Front body of a hot-swap drive tray; 200,000 a year. Datum: tray centre and mid-height; y runs rearward from the side rails' front ends.

Behind it, a 0.15 mm shield and the rails' flanges (front faces y 9.0) are screwed on: a 2.2 mm plastics screw at x −27, reaching y 4.25, and a 4.2 mm bracket sleeve at x 23.5. The left flange has a 2.25 mm locating hole at x −31, z 4.6. The bracket's 2.2 mm peg enters the rear wall at x 32.2, z 4.6, and a shield tongue, 2.2 mm wide, passes through that wall at x 28.3, z −2.8 to 3.2, to earth bracket and handle.

A button, 8.5 × 7.9 mm at x −27, travels 2.4 mm on a 3.6 mm coil spring and may be pushed with 50 N. A latch turns on a 1.45 mm vertical pin at x −15.6, y 4.2. The shut handle's free end rests at y −3.6. The handle turns about x 32.8, y 2.2; as it opens, its claw, 3.2 mm high, swings back through the rear wall beyond x 32.8. Two light pipes, 1.8 × 2.4 mm, end at y −7, x −35.1, z ±2.1.

Twelve shield fingers, 5.1 mm wide at 10.2 mm pitch, lie above and below; they may give 0.8 mm from 9.9 mm height. Air: 0.5 l/s. Flame rating V-0.

Most rooms open to the front or rear, so I mould it in PC-ABS V0, drawn front to back, with slides above and below for the finger wells. The rear wall is 1.4 mm.

One boss does two jobs: the flange screw bites into it from behind, and its front spigot centres the button spring. The 2.2 mm peg for the left flange also takes the gate, because it leads into the thick block round the button.

Roof and floor fall back 0.4 mm toward the pivot, so the handle stops at its free end only. Two pads inside hold the latch's hub, with a nest that lines it up for its pin.

Guards beside the outermost fingers rise to about 9.1 mm and stop the fingers after 0.8 mm. Ribs between the wells stiffen the thin roof and floor. Two vents, 10.8 and 13.2 mm wide and 10 mm high, pass the air.

The model, in CadQuery:

```python
"""Bezel."""

from math import radians, tan
import cadquery as cq

DRAFT = 1
LEAST_DRAFT = 0.6
PLAY = 0.2
SNUG = 0.05  # the play of what locates
BAY_W = 70.2
RAIL_H = 15
RAIL_T = 3
RAIL_IN = BAY_W / 2
RAIL_OUT = RAIL_IN + RAIL_T
TOP = RAIL_H / 2
FLANGE_FRONT = 9
LED_X, LED_Z, LED_W, LED_H = -35.1, 2.1, 2, 2.6
BEZEL_SCREW = (2.2, 3.8, 7)
STRIP_T = 0.15
RELIEF = 0.5
FINGER_W = 5.1
FINGER_X = [(2 * i - 5) * FINGER_W for i in range(6)]
GAP_X = [x + FINGER_W for x in FINGER_X[:-1]]
TONGUE_X, TONGUE_Z, TONGUE_W = 28.3, (-2.8, 3.2), 2.2  # it earths bracket and lever
BEZEL_LEFT, BEZEL_FRONT, BAND_BACK = -38, -7, -1
BEZEL_CROWN = [(BAND_BACK, TOP), (-4, 6.9), (BEZEL_FRONT, 5.6)]
BEZEL_BACK = FLANGE_FRONT - STRIP_T
WALL = 1.4
WALL_Y = BEZEL_BACK - WALL
NECK_X, NECK_Z = (-33.8, 29.9), 7
POST_X, SLANT_X, SHUT_Y = -19.6, -15.5, -3.6
SHUT_RELIEF = 0.4  # roof and floor fall back toward the pivot, so that they stop the lever only at its free end
ROOM_Z, ROOM_END_Z = 5.9, 4
RECESS_X, RECESS_Y = (-32.6, -21.5), -4.5
WELL_BACK = 2.2
GUARD_T, GUARD = 1.3, [(-0.6, NECK_Z), (2.4, 9.2), (7, 8.4), (8.6, NECK_Z)]
NECK_LEAD = 0.9, 0.7  # it spreads the shield's fingers as they go on
PAD = [(-0.8, NECK_Z), (2, 8.3), (4.8, NECK_Z)]
VENT_X, VENT_Z = ((-8, 2.8), (4.2, 17.4)), 5
LED_POCKET_X, LED_POCKET_Z = (-36.7, -33.9), (-4.4, 4.4)
PEG_X, PEG_Z, PEG_D, PEG_L = 31, 4.6, 2.2, 2
BUTTON_X, BUTTON_W, BUTTON_H, BUTTON_WALL, BUTTON_TRAVEL = -27, 8.5, 7.9, 1.1, 2.4
BARB_Y = 3.4
BARB_W = 2.8
GATE_X, GATE_WINDOW = BUTTON_X - (BUTTON_W - BUTTON_WALL) / 2, (1.5, 2.5)  # the button's gate, on its rear edge, and the room behind it
BOSS_D, BOSS_Y, SPIGOT_D, SPIGOT_L = 4.4, 2.9, 2.4, 1.5
PAWL_AT = (-15.6, 4.2)
PAWL_PIN_HOLE = 1.5
PAWL_HUB_D = 3.8
PAWL_ARM_H = 3
THRUST_X, THRUST_Z, NEST_Z = -13.2, 4.2, 3.3  # the hub turns between two pads
KNUCKLE_AT = (-23.3, PAWL_AT[1] - BUTTON_TRAVEL / 2)
PAWL_ROOM_X, PAWL_ROOM_Z, PAWL_ROOM_FRONT, PAWL_ROOM_CORNER = (-21.5, -19), (-4.9, 4.9), -4.6, 1.2
PIVOT = (32.8, 2.2)
HUB_H = 3.2
CLAW_WAY = HUB_H + 1
FORK_X = (NECK_X[1] + PLAY, RAIL_IN - PLAY)
NUT_X = 23.5
SLEEVE_D = 4.2
KEY_X = 32.2
PAWL_PIN = (1.45, 13.4), (1.58, 1.6), (2.2, 0.5)
PAWL_PIN_Z = NECK_Z - PAWL_PIN[2][1]


def across(y):
    """The plane at y, seen from the front; a positive extrusion comes forward."""
    return cq.Workplane("XZ", origin=(0, y, 0))


def along(x):
    """The plane at x, with y and z as its axes."""
    return cq.Workplane("YZ", origin=(x, 0, 0))


def level(z):
    """The plane at z, seen from above."""
    return cq.Workplane("XY", origin=(0, 0, z))


def about(middle, size):
    return middle - size / 2, middle + size / 2


def span(plane, u, v, depth, r=0, taper=0):
    """A block on a plane, from its limits along both axes."""
    profile = cq.Sketch().rect(u[1] - u[0], v[1] - v[0])
    if r:
        profile = profile.vertices().fillet(r)
    return plane.center(sum(u) / 2, sum(v) / 2).placeSketch(profile).extrude(depth, taper=taper)


def both_ways(half):
    """The points of an upper half, followed by their mirror images."""
    return half + [(u, -v) for u, v in reversed(half)]


def crowned(crown):
    """The bezel's side view, arched above and below, as a bar across the tray."""
    points = both_ways(crown)
    return (
        along(-BAY_W)
        .moveTo(*points[0])
        .threePointArc(points[1], points[2])
        .lineTo(*points[3])
        .threePointArc(points[4], points[5])
        .close()
        .extrude(2 * BAY_W)
        .edges("|X")
        .edges("<Y")
        .fillet(0.7)
    )


def rib(x, width, crest, r):
    """A rib across the neck, from its upper half, with rounded crests."""
    return (
        along(x)
        .polyline(both_ways(crest))
        .close()
        .extrude(width)
        .edges("|X")
        .filter(lambda e: abs(e.Center().z) > NECK_Z + PLAY)
        .fillet(r)
    )


def tongue_window():
    """The limits in x and z of the opening round the shield's tongue."""
    return about(TONGUE_X, TONGUE_W + 2 * RELIEF), (TONGUE_Z[0] - RELIEF, TONGUE_Z[1] + RELIEF)


def bezel_rooms():
    """The rooms that open to the front: the lever's, and the bore of the button."""
    depth = BEZEL_FRONT - WALL_Y
    cutter = (
        across(BEZEL_FRONT)
        .polyline(both_ways([(POST_X, ROOM_END_Z), (SLANT_X, ROOM_Z), (RAIL_OUT, ROOM_Z)]))
        .close()
        .extrude(depth, taper=LEAST_DRAFT)
    )
    # Pads in roof and floor hold the pawl's pin, and a nest on each lines the hub up with it
    for z in ((THRUST_Z, TOP), (-TOP, -THRUST_Z)):
        cutter = cutter.cut(
            span(across(WALL_Y), (PAWL_ROOM_X[0], THRUST_X), z, WALL_Y - WELL_BACK, taper=LEAST_DRAFT)
        )
    for z in (NEST_Z, -TOP):
        hub = level(z).center(*PAWL_AT).circle((PAWL_HUB_D + PLAY) / 2).extrude(TOP - NEST_Z)
        nest = span(
            level(z), (PAWL_ROOM_X[0], PAWL_AT[0]), (PAWL_AT[1] + 2 * PLAY, WALL_Y), TOP - NEST_Z
        ).cut(hub)
        cutter = cutter.cut(nest)
    bore = span(
        across(BEZEL_FRONT), about(BUTTON_X, BUTTON_W + 0.5), about(0, BUTTON_H + 0.5), depth, 0.5, LEAST_DRAFT
    )
    return cutter.union(bore)


def pawl_room():
    """The room for the pawl's hook, cored from behind; its corner follows the hook's swing."""
    return (
        span(across(BEZEL_BACK), PAWL_ROOM_X, PAWL_ROOM_Z, BEZEL_BACK - PAWL_ROOM_FRONT, taper=LEAST_DRAFT)
        .edges("<Y")
        .edges("<X")
        .chamfer(PAWL_ROOM_CORNER)
    )


lean = (BEZEL_BACK - BAND_BACK) * tan(radians(DRAFT))

# Front band, with the recess round the button
part = (
    level(-TOP)
    .polyline([(BEZEL_LEFT, BAND_BACK), (BEZEL_LEFT + 0.15, BEZEL_FRONT), (RECESS_X[0] - 0.2, BEZEL_FRONT),
               (RECESS_X[0], RECESS_Y), (RECESS_X[1] - 0.3, RECESS_Y), (RECESS_X[1], BEZEL_FRONT),
               (POST_X, BEZEL_FRONT), (SLANT_X, SHUT_Y), (NECK_X[1], SHUT_Y + SHUT_RELIEF), (NECK_X[1], BAND_BACK)])
    .close()
    .extrude(2 * TOP)
    .edges("|Z")
    .filter(lambda e: e.Center().y < SHUT_Y - PLAY and e.Center().x < POST_X - PLAY)
    .fillet(0.5)
    .intersect(crowned(BEZEL_CROWN))
)

# Neck and rear wall
part = part.union(
    level(-NECK_Z)
    .polyline([(NECK_X[0], BAND_BACK), (NECK_X[1], BAND_BACK), (NECK_X[1], WALL_Y), (FORK_X[1], WALL_Y),
               (FORK_X[1], BEZEL_BACK), (NECK_X[0] + lean, BEZEL_BACK)])
    .close()
    .extrude(2 * NECK_Z)
)
for z, way in ((NECK_Z, -1), (-NECK_Z, 1)):
    part = part.cut(
        along(GUARD_T - NECK_X[1])
        .polyline([(BEZEL_BACK, z), (BEZEL_BACK - NECK_LEAD[0], z), (BEZEL_BACK, z + way * NECK_LEAD[1])])
        .close()
        .extrude(2 * (NECK_X[1] - GUARD_T))
    )

# Guards that keep the fingers from being crushed, and pads that stiffen roof and floor between the wells
for x in (-NECK_X[1], NECK_X[1] - GUARD_T):
    part = part.union(rib(x, GUARD_T, GUARD, 2))
pad_w = FINGER_W - 4 * PLAY
for x in GAP_X:
    part = part.union(rib(x - pad_w / 2, pad_w, PAD, 4))
part = part.cut(bezel_rooms())

# Wells for the finger tips, windows for the button's barbs, and the seat of the pawl's pin
for z in (BUTTON_H / 2, -TOP):
    depth = TOP - BUTTON_H / 2
    for x in FINGER_X:
        part = part.cut(span(level(z), about(x, FINGER_W + 2 * PLAY), (BAND_BACK, WELL_BACK), depth))
    part = part.cut(span(level(z), about(BUTTON_X, BARB_W + 2 * PLAY), (BARB_Y, WALL_Y), depth))
    part = part.cut(level(z).center(*PAWL_AT).circle(PAWL_PIN_HOLE / 2).extrude(depth))
part = part.cut(
    level(PAWL_PIN_Z).center(*PAWL_AT).circle((PAWL_PIN[2][0] + PLAY) / 2).extrude(TOP - PAWL_PIN_Z)
)

# Screw boss, which also seats the button's spring, and the peg for the left flange
part = (
    part
    .union(across(WALL_Y).center(BUTTON_X, 0).circle(BOSS_D / 2).extrude(WALL_Y - BOSS_Y, taper=DRAFT))
    .union(across(BOSS_Y).center(BUTTON_X, 0).circle(SPIGOT_D / 2).extrude(SPIGOT_L, taper=5))
    .cut(across(BEZEL_BACK).center(BUTTON_X, 0).circle(0.4 * BEZEL_SCREW[0]).extrude(BEZEL_BACK - BOSS_Y - 0.7))
    .union(across(BEZEL_BACK).center(-PEG_X, PEG_Z).circle(PEG_D / 2).extrude(-PEG_L, taper=DRAFT))
)

# Through the rear wall: vents, the ways of claw and tongue, room for the button's gate, and the bracket's sleeve and peg
rear = across(BEZEL_BACK)
for x in VENT_X:
    part = part.cut(span(rear, x, (-VENT_Z, VENT_Z), WALL, 0.5))
part = (
    part
    .cut(span(rear, (PIVOT[0], RAIL_OUT), about(0, CLAW_WAY), WALL))
    .cut(span(rear, *tongue_window(), WALL, 0.5))
    .cut(span(rear, about(GATE_X, GATE_WINDOW[0]), about(0, GATE_WINDOW[1]), WALL, 0.3))
    .cut(across(BEZEL_BACK).center(NUT_X, 0).circle(SLEEVE_D / 2 + SNUG).extrude(WALL))
    .cut(across(BEZEL_BACK).center(KEY_X, PEG_Z).slot2D(PLAY + PEG_D + SNUG, PEG_D + SNUG).extrude(WALL))
)

# Room for the pawl's hook and arm, from behind
part = part.cut(pawl_room()).cut(
    span(across(BEZEL_BACK), (KNUCKLE_AT[0], POST_X), about(0, PAWL_ARM_H + 2 * PLAY),
         BEZEL_BACK - KNUCKLE_AT[1] + 1.4, taper=LEAST_DRAFT)
)

# Pocket and windows for the light pipes
part = part.cut(
    span(across(BAND_BACK), LED_POCKET_X, LED_POCKET_Z, BAND_BACK - BEZEL_FRONT - WALL, 0.5, DRAFT)
)
for z in (LED_Z, -LED_Z):
    part = part.cut(span(across(BEZEL_FRONT), about(LED_X, LED_W), about(z, LED_H), -WALL, 0.15))

result = part
```
